Four of these carry a small petrol engine behind a drone's firewall. Each fills a gap of 26 mm between a rubber buffer and the engine's back plate. The buffer is 20 mm long. Toward the part it has a hexagon plate, 21 mm across flats and 3 mm thick, and an M6 stud that stands out 10 mm. At the other end an M6 × 16 screw comes through the 6 mm plate. The four lie on a rectangle of 72 × 112 mm. Torque pulses push each one sideways with up to 200 N, at up to 125 Hz, in heat and oil mist. A mechanic must be able to tighten both joints without twisting the rubber. 240 a year.

The rubber must not be wound up, so the part needs flats for a spanner. One spanner holds the buffer's plate while the part is tightened on the stud; then one holds the part while the screw is tightened. I turn it from 14 mm hexagon bar in 6061-T6, cut to the 26 mm gap. Bar stock brings the flats with it, and turning gives square ends.

Stud and screw each reach in 10 mm, which is 1.7 diameters of thread and enough in aluminium. The M6 thread runs right through, and 6 mm stays free between the two ends, so they can't meet before the joints are tight. Dry threads could shake loose under the sideways pulses at 125 Hz and free the engine, so I have both degreased and set in medium-strength threadlocker, which bears oil and 150 °C. It cures for a day before the engine runs. Each joint is undone with the same spanner holding as when it was tightened, and fresh threadlocker goes in each time.

The engine's plate holds the part straight, and the rubber shears about its own middle, 10 mm beyond the part's end. So 200 N bends the part most at the plate, with 200 × (26 + 10) = 7.2 N·m. There the chamfer leaves a 13 mm round with a 6 mm hole, which has about 206 mm³, so the stress is about 35 MPa, a little over a third of the alloy's fatigue strength. The corners are chamfered at both ends, which leaves a round seat about 13 mm across. Anodising keeps corrosion off.

The model, in CadQuery:

```python
"""Engine standoff."""

import math

import cadquery as cq

TAIL_END = 2566
SPACER_CHAMFER = 0.5
FIREWALL_Y = TAIL_END - 2
ENGINE_Y = 2610
BUFFER_H = 20
STANDOFF_AF = 14
STANDOFF_L = ENGINE_Y - FIREWALL_Y - BUFFER_H

d = STANDOFF_AF
length = STANDOFF_L
thread = 6  # stud and screw are set in medium-strength threadlocker
depth = STANDOFF_L / 2

corners = d / 10
hexagon = cq.Workplane("XY").polygon(6, d / math.cos(math.pi / 6)).extrude(length)
bar = (
    cq.Workplane("XY")
    .circle(d / 2 + corners)
    .extrude(length)
    .faces("|Z")
    .edges()
    .chamfer(SPACER_CHAMFER + corners)
    .intersect(hexagon)
)
for end in "<Z", ">Z":
    bar = bar.faces(end).workplane(origin=(0, 0, 0)).hole(thread, depth)

result = bar
```
